- Surrounds a ceramic pressure cell with an even 100 °C. Heat enters from a block below, and about 5 W flows up through this part.
- Datum: the block's top face, a ring 54 mm outside and 32 inside.
- The cell is 38 across, its underside at 6 and its highest point, signal wires aside, at 21.8. It rests on nothing hard: a sponge ring, 39.8 across, 18 bore and 4 thick, lies under it.
- The cell's tube is already fixed to it, with a collar 16 across that must pass through from above.
- A flat lid closes the oven at 23.
- Three M3 screws run through block, cup and lid on radius 23, at 30, 150 and 270°.
- Insulation with a 54 bore fits round the oven.
- Yearly need: 3,000.

An even temperature asks for a thick wall of a good conductor, so the cup is turned from 6061 bar.

Outside it is 54 mm, like the block and the insulation. The bore is 40 mm, which leaves the cell 1 mm a side and makes the wall 7 mm. That wall has a section of 1,034 mm², and 5 W over 23 mm drops only 5 × 0.023 / (167 × 0.001034) = 0.7 K from bottom to top. It also takes the three 3.4 mm screw holes, with 1.3 mm left toward the bore.

The floor is 2 mm thick, so the sponge ring just fills the space up to the cell without being squeezed. A 17 mm hole in the floor lets the 16 mm collar through.

Both end faces are plain and flat. They carry the heat, and the screws pull them together.

The part in OpenSCAD (millimetres):

```openscad
// Oven cup.

$fn = 96;

CELL_Z = 35;
OVEN_D = 54;
CUP_Z = 29;
LID_Z = 52;
CUP_BORE = 40;
CUP_HOLE = 17;
RING_T = 4;
POST_R = 23;
POST_ANGLES = [30, 150, 270];
M3_CLEAR = 3.4;

function polar(r, angle) = [r * cos(angle), r * sin(angle)];

POSTS = [for (a = POST_ANGLES) polar(POST_R, a)];

// Round piece, from the (diameter, z) corners of its half section.
module revolved(corners) {
    rotate_extrude()
        polygon([for (c = corners) [c[0] / 2, c[1]]]);
}

// Holes along Z; through unless heights are given.
module holes(places, d, z0 = -150, z1 = 150) {
    for (p = places)
        translate([p[0], p[1], z0])
            cylinder(d = d, h = z1 - z0);
}

module cup() {
    top = LID_Z - CUP_Z;
    floor_z = CELL_Z - RING_T - CUP_Z;

    difference() {
        revolved([
            [CUP_HOLE, 0],
            [OVEN_D, 0],
            [OVEN_D, top],
            [CUP_BORE, top],
            [CUP_BORE, floor_z],
            [CUP_HOLE, floor_z]
        ]);
        holes(POSTS, M3_CLEAR);
    }
}

cup();
```
